A transformer coil has a gap in its outer layer, bridged by a movable copper link. This conductor joins the turn next to the gap to one end of that link. The same piece serves on both sides of the gap.

Use the link screw's axis and the coil's flat outer face as datum. The turn is aluminium strip 13 mm wide, lying flush with the face from 38.5 to 51.5 mm back from the axis. An insulating board 12 mm thick covers the face from 16 mm behind the axis onward. A steel nut in the board takes the M10 screw, tightened to 25 N·m. The link is 24 mm wide with a round end on the axis.

A similar conductor stands 50 mm to one side or the other. A facing one has its screw 48 mm ahead and 25 mm aside. Current is 128 A, continuous, in air that may pass 150 °C. We use 600 a year.

The turn and the link lie at different levels, so the lead is a flat bar with one 12 mm step at 45°. It is aluminium 1350, which welds directly to the aluminium strip. The bar is 30 × 4 mm and carries 128 / 120 = 1.1 A/mm².

The bends have a 10 mm inside radius. That leaves a heel exactly 13 mm long and flat, the width of the strip, for the weld. At the top the bar is flat from 16.5 mm behind the screw axis, so it clears the edge of the board, and the link's 12 mm round end lies wholly on flat metal.

The bar ends 15 mm past the axis, 33 mm from the line of the facing screw, and has 20 mm to a lead of the same width beside it. The hole is 11 mm for the M10 screw. The contact under the link is tinned, and epoxy insulates the rest.

The part in OpenSCAD (millimetres):

```openscad
// Short tap lead.

$fn = 96;

HV_TURNS = 156;
TAP_TURNS = 4;
LAYER_TURNS = 58;        // of each inner HV layer
END_SECTION_TURNS = 29;  // above the tap break
TURN_PITCH = 13.5;
COIL_H = 850;
END_MARGIN = 25;
HV_STRIP_W = 13;
BAR_EDGE = 1.5;  // radius of the edges
BAR_BEND = 3;    // radius of the middle line, in thicknesses
TAP_BAR_W = 30;
TAP_BAR_T = 4;
TAP_RISE = 48;
TAP_LAP = 18;
TAPS = 6;
TAP_THREAD = 10;
TAP_BOARD_T = 12;
CLEAR = [[4, 4.5], [6, 7], [8, 9], [10, 11], [12, 13.5], [16, 18], [20, 22], [30, 33]];
MAIN_TURNS = HV_TURNS + (TAPS / 2 - 1) * TAP_TURNS - END_SECTION_TURNS;
WINDING_H = COIL_H - 2 * END_MARGIN;
BREAK_RISE = (MAIN_TURNS - 2 * LAYER_TURNS + 1) * TURN_PITCH;
END_SECTION_H = (END_SECTION_TURNS + 1) * TURN_PITCH;
BREAK_H = WINDING_H - BREAK_RISE - END_SECTION_H;

function heading(a, b) = atan2(b[1] - a[1], b[0] - a[0]);
function left(angle) = [-sin(angle), cos(angle)];

// Points of the middle line with their headings, the corners of the path rounded to a radius.
function stations(path, radius) =
    let (last = len(path) - 1)
    [
        [path[0], heading(path[0], path[1])],
        for (i = [1 : last - 1])
            let (
                from = heading(path[i - 1], path[i]),
                turn = heading(path[i], path[i + 1]) - from,
                side = sign(turn) * radius,
                tangent = radius * tan(abs(turn) / 2),
                centre = path[i] - tangent * [cos(from), sin(from)] + side * left(from),
                steps = ceil($fn * abs(turn) / 360)
            )
            for (k = [0 : steps])
                let (angle = from + turn * k / steps)
                [centre - side * left(angle), angle],
        [path[last], heading(path[last - 1], path[last])]
    ];

// Outline of a rectangle with rounded corners, counterclockwise.
function rounded(width, height, radius) =
    let (steps = ceil($fn / 4), corners = [[1, 1], [-1, 1], [-1, -1], [1, -1]])
    [
        for (c = [0 : 3], k = [0 : steps])
            let (angle = 90 * (c + k / steps))
            [
                corners[c][0] * (width / 2 - radius) + radius * cos(angle),
                corners[c][1] * (height / 2 - radius) + radius * sin(angle)
            ]
    ];

// A flat bar with rounded edges, bent along a path in y and z.
module bar(path, width, thickness, bend = BAR_BEND) {
    line = stations(path, bend * thickness);
    section = rounded(width, thickness, BAR_EDGE);
    n = len(section);
    m = len(line);
    polyhedron(
        points = [
            for (s = line, q = section)
                let (p = s[0] + q[1] * left(s[1]))
                [q[0], p[0], p[1]]
        ],
        faces = [
            [for (j = [n - 1 : -1 : 0]) j],
            for (i = [0 : m - 2], j = [0 : n - 1])
                let (k = (j + 1) % n)
                [i * n + j, i * n + k, (i + 1) * n + k, (i + 1) * n + j],
            [for (j = [0 : n - 1]) (m - 1) * n + j]
        ],
        convexity = 4
    );
}

// Cuts round holes at points of the XY plane, so far to each side of it.
module pierce(points, size, reach = 30) {
    for (p = points)
        translate([p[0], p[1], 0])
            cylinder(d = size, h = 2 * reach, center = true);
}

// Lapped on the turn so many taps back from the break, it steps out clear of the others
// onto the board, where the link bears on it round the z axis.
function tap_lead_path(taps) =
    let (
        heel = (TAP_RISE - BREAK_H) / 2 - taps * TAP_TURNS * TURN_PITCH - HV_STRIP_W,
        mid = TAP_BAR_T / 2,
        lift = TAP_BOARD_T
    )
    [
        [heel, mid],
        [heel + TAP_LAP, mid],
        [heel + TAP_LAP + lift, mid + lift],
        [TAP_BAR_W / 2, mid + lift]
    ];

taps = 0;

difference() {
    bar(tap_lead_path(taps), TAP_BAR_W, TAP_BAR_T);
    pierce([[0, 0]], lookup(TAP_THREAD, CLEAR));
}
```
